- Purpose: joins three bare copper bars, 6 × 2 mm, into one pack and keeps them in place while a housing of PA6-GF30 V0 is moulded over it.
- Datum: middle of the housing's web (x, right positive), its front (y, back), its bottom (z, up). The web is 9 mm thick, 52 deep and 101 high.
- Bar L1: x -3.3 to -1.3; centred at y 13.5 up to z 12, then at 45° to y 29.5 at z 28.
- Bar L2: y 21.5; x -0.1 to 1.9 below z 32, x -3.3 to -1.3 above z 38.
- Bar L3: x -0.1 to 1.9; y 29.5 up to z 63, then at 45° to y 13.5 at z 79; steps to x -3.3 to -1.3 between z 83 and 89.
- The bars turn into the arms below z 7 and above z 94.
- The housing's mould can locate the pack from the right. Its faces are 1.2 mm from the bars, which must keep 0.8 mm of resin.
- Melt may press 1 MPa harder on one side. In a fault, L1 and L3 attract or repel with 6.3 N/mm.
- 690 V between bars; 20,000 a year.

The bars cross with only 1.2 mm between them, so the surest spacer is resin moulded in place. I use the housing's own PA6-GF30 V0, insert moulded over the three bars between z 9 and 92, where they are clear of the bends into the arms.

Resin fills the space behind each bar and forms 1.2 mm rails along its edges. The outer faces stay bare, so two plain mould halves can clamp the copper. Attraction in a fault presses the layer between L1 and L3 with 6.3 / 6 = about 1 MPa; the housing around them takes the repulsion.

The front lane is empty between the two crossings. Two 2.5 mm pegs stand there, at z 35 and 56, and point right into the housing's mould. Twenty pips, 0.9 mm high, stand on both faces, and most of them lap over a bar's edge. If the melt pushes the pack, they touch the mould first and keep their height of resin over the copper. A window behind each step cuts off a wedge that would thin to nothing. The side walls have 2° of draft.

CAD program (build123d, mm):

```python
"""Carrier."""

from functools import cache
from math import cos, radians, sin, tan
from build123d import *

PITCH, DEVICE, WEB = 17.5, 55, 9
CENTRE = (WEB + DEVICE) / 2
POLES = [CENTRE - PITCH, CENTRE, CENTRE + PITCH]
HEIGHT = 101
ARM = 5.7
STEP = 1.5
DEPTH = 43
WALL = 1.2
DRAFT = 2
SKIN = WALL - WEB / 2
T, BAR_W, BEND_R, CORNER_R = 2, 6, 1.6, 1
MID_R = BEND_R + T / 2
LANES = FRONT_LANE, MID_LANE, REAR_LANE = 13.5, 21.5, 29.5  # depths of the bars' middle lines in the web
Z_LOW, Z_UP = (STEP + ARM) / 2, HEIGHT - (STEP + ARM) / 2  # level of the bars in each arm
LEFT, RIGHT = SKIN + T / 2, SKIN + WALL + 3 * T / 2  # their two levels in the web, a wall apart
CROSSINGS = {0: 12, 2: 63}  # heights at which L1 and L3 start to change lanes
JOGS, JOG_ANGLE = {1: 35, 2: 86}, 35  # heights at which L2 and L3 step to the left level
KNEES = (35.5, 45), (33, 60)  # depth and angle at which a bar reaches its blade, in the lower arm and the upper
RUN_FROM = 6  # the flat run in an arm starts this far from the middle of the web
LOWER_W, LOWER_Y, LOWER_TIP, SHOULDER = 8, 42.1, -11.8, -0.5
UPPER_W, UPPER_Y, UPPER_TIP, UPPER_SHIFT = 4.4, 39.7, 113, 1.75
UPPER_POLES = [x + UPPER_SHIFT for x in POLES]
TIP_CHAMFER, LEAD_L, NICK_AT, NICK_W = 1, 1.5, 5.5, 1.5
COIN = 0.2  # depth of the nick, and of the lead-in on each face
CARRIER_Z, RAIL, JOG_WINDOW = (9, 92), 1.2, (1, 5)
PEG_Y, PEGS, PEG_D, PEG_H, LUG_W = 12.5, [35, 56], 2.5, 3.5, 5
PIP_D, PIP_TOP, PIP_H = 3, 1, 0.9  # if the melt pushes the pack, the pips meet the mould first and keep their height of resin on the bars
PIP_OFF = 2.2  # from the middle of a lane
PIPS = [(FRONT_LANE - PIP_OFF, RIGHT, [81]), (MID_LANE - PIP_OFF, RIGHT, [11, 29]), (MID_LANE - PIP_OFF, LEFT, [46, 88]),
        (REAR_LANE + PIP_OFF, RIGHT, [11, 35, 58]), (REAR_LANE + PIP_OFF, LEFT, [76, 88])]


def across(y):
    """The sketch plane (x, z) at depth y; it faces the front."""
    return Plane.XZ.offset(-y)


def about(middle, width):
    return middle - width / 2, middle + width / 2


def block(xs, ys, zs, mode=Mode.ADD):
    """A box between two values on each axis."""
    with Locations((sum(xs) / 2, sum(ys) / 2, sum(zs) / 2)):
        return Box(*(b - a for a, b in (xs, ys, zs)), mode=mode)


def band(points, width, radius):
    """A strip of even width along a line with rounded corners."""
    with BuildSketch() as strip:
        with BuildLine():
            FilletPolyline(points, radius=radius) if len(points) > 2 else Line(points)
        trace(line_width=width)
    return strip.sketch


def levels(phase, heights=(0, HEIGHT)):
    """Middle line (x, z) of bar 0, 1 or 2 in the web; L2 and L3 start on the right level and step left once they have crossed."""
    if phase not in JOGS:
        return [(LEFT, z) for z in heights]
    start, end = about(JOGS[phase], (RIGHT - LEFT) / tan(radians(JOG_ANGLE)))
    return [(RIGHT, heights[0]), (RIGHT, start), (LEFT, end), (LEFT, heights[1])]


def route(phase):
    """Middle line (x, z) of a bar, from its lower blade to its upper one."""
    return [(-POLES[2 - phase], Z_LOW), *levels(phase, (Z_LOW, Z_UP)), (UPPER_POLES[phase], Z_UP)]


def climb(phase, heights=(0, HEIGHT)):
    """Middle line (y, z) of a bar in the web; L1 and L3 change lanes at 45 degrees."""
    first, last = LANES[phase], LANES[2 - phase]
    crossing = [(first, CROSSINGS[phase]), (last, CROSSINGS[phase] + abs(last - first))] if phase in CROSSINGS else []
    return [(first, heights[0]), *crossing, (last, heights[1])]


def arm_plan(phase, upper, beside=0, start=RUN_FROM):
    """Plan (x, y) of a bar in an arm, widened by beside: out along one edge to the blade's bend, and back along the other."""
    way, x, y, neck, lane = (1, UPPER_POLES[phase], UPPER_Y, UPPER_W, LANES[2 - phase]) if upper else (-1, -POLES[2 - phase], LOWER_Y, BAR_W, LANES[phase])
    knee, angle = KNEES[upper][0], radians(KNEES[upper][1])
    edges = []
    for side in 1, -1:
        half, throat = side * (BAR_W / 2 + beside), side * (neck / 2 + beside)
        edges += [(way * start, lane - half), (x + way * (half + (lane - half - knee) * cos(angle)) / sin(angle), lane - half),
                  (x + way * throat, knee + (throat * sin(angle) - half) / cos(angle)), (x + way * throat, y - MID_R)][::side]
    return edges[::way]


def blade_side(upper):
    """One edge (half width, z) of a blade; its flat back is clamped against a terminal tongue of the contactor (upper) or the breaker."""
    if upper:
        return [(UPPER_W / 2, Z_UP - T), (UPPER_W / 2, UPPER_TIP - TIP_CHAMFER), (UPPER_W / 2 - TIP_CHAMFER, UPPER_TIP)]
    return [(BAR_W / 2, Z_LOW + T), (BAR_W / 2, SHOULDER), (LOWER_W / 2, SHOULDER - (LOWER_W - BAR_W) / 2),
            (LOWER_W / 2, LOWER_TIP + TIP_CHAMFER), (LOWER_W / 2 - TIP_CHAMFER, LOWER_TIP)]


def blade(upper):
    way, y, root, tip = (1, UPPER_Y, Z_UP, UPPER_TIP) if upper else (-1, LOWER_Y, Z_LOW, LOWER_TIP)
    side, front = blade_side(upper), y - T / 2
    with BuildPart() as end:
        with BuildSketch(Plane.YZ):
            add(band([(y - MID_R - 1, root), (y, root), (y, tip)], T, MID_R))
            # The pressed nick across the front, and a lead-in on both faces of the tip
            with Locations((front, tip - way * NICK_AT)):
                Rectangle(2 * COIN, NICK_W, mode=Mode.SUBTRACT)
            for face in about(y, T):
                with Locations((face, tip)):
                    Polygon((COIN, 0), (0, LEAD_L), (-COIN, 0), (0, -LEAD_L), align=None, mode=Mode.SUBTRACT)
        extrude(amount=LOWER_W / 2, both=True)
        with BuildSketch(across(y - MID_R)) as face:
            Polygon(side + [(-x, z) for x, z in reversed(side)], align=None)
            fillet(face.vertices().filter_by(lambda v: abs(v.Y - side[0][1]) > 1), CORNER_R)
        extrude(amount=2 * MID_R, dir=(0, 1, 0), mode=Mode.INTERSECT)
    return end.part


@cache
def bar(phase):
    line = route(phase)
    with BuildPart() as strip:
        # The climb through the web, from one lane to the other
        with BuildSketch(across(0)):
            add(band([(-RUN_FROM, Z_LOW), *line[1:-1], (RUN_FROM, Z_UP)], T, MID_R))
        extrude(amount=-DEPTH)
        with BuildSketch(Plane.YZ):
            add(band(climb(phase), BAR_W, BAR_W))
        extrude(amount=WEB, both=True, mode=Mode.INTERSECT)
        # Arms and blades
        for upper, (x, z) in enumerate((line[0], line[-1])):
            corners = arm_plan(phase, upper)
            with BuildSketch(Plane.XY.offset(z)) as plan:
                Polygon(corners, align=None)
                fillet([plan.vertices().sort_by_distance(corners[k])[0] for k in (1, 2, 5, 6)], CORNER_R)
            extrude(amount=T / 2, both=True)
            with Locations((x, 0, 0)):
                add(blade(upper))
    return strip.part


def bed(over=0, heights=(0, HEIGHT)):
    """Resin on the inside of the web's wall: under and beside each bar and round the pegs."""
    with BuildPart() as resin:
        for phase in range(3):
            line = levels(phase)
            with BuildPart():
                with BuildSketch(Plane.YZ.offset(SKIN)):
                    add(band(climb(phase, heights), BAR_W + 2 * (RAIL + over), BAR_W))
                extrude(amount=WEB, taper=DRAFT)
                with BuildSketch(across(0)):
                    add(band(line, T + 2 * over, MID_R))
                    Polygon((-WEB, HEIGHT), (-WEB, 0), *line, align=None)
                extrude(amount=-DEPTH, mode=Mode.INTERSECT)
        with BuildSketch(Plane.YZ.offset(SKIN)):
            for z in PEGS:
                SlotCenterPoint(((PEG_Y + MID_LANE) / 2, z), (PEG_Y, z), LUG_W + 2 * over)
        extrude(amount=T + over, taper=DRAFT)
    return resin.part


@cache
def make_carrier():
    # The first shot: it parts the bars where they cross, and sets them in the housing's mould
    with BuildPart() as carrier:
        add(bed())
        block(about(0, WEB), (0, DEPTH), CARRIER_Z, Mode.INTERSECT)
        for phase, z in JOGS.items():  # a window ends the wedge of resin under each jog
            block((SKIN, LEFT), about(LANES[2 - phase], BAR_W), [z + h for h in JOG_WINDOW], Mode.SUBTRACT)
        # Two pegs stand in the mould's side slide; pips on both faces lap over the bars' edges
        with BuildSketch(Plane.YZ.offset(LEFT + T / 2)):
            with Locations([(PEG_Y, z) for z in PEGS]):
                Circle(PEG_D / 2)
        extrude(amount=PEG_H, taper=DRAFT)
        for y, level, heights in PIPS:
            with Locations([Plane((x, y, z), z_dir=(way, 0, 0)) for z in heights for x, way in ((SKIN, -1), (level + T / 2, 1))]):
                Cone(PIP_D / 2, PIP_TOP / 2, PIP_H, align=(Align.CENTER, Align.CENTER, Align.MIN))
        add([bar(phase) for phase in range(3)], mode=Mode.SUBTRACT)
    return carrier.part


result = make_carrier()
```
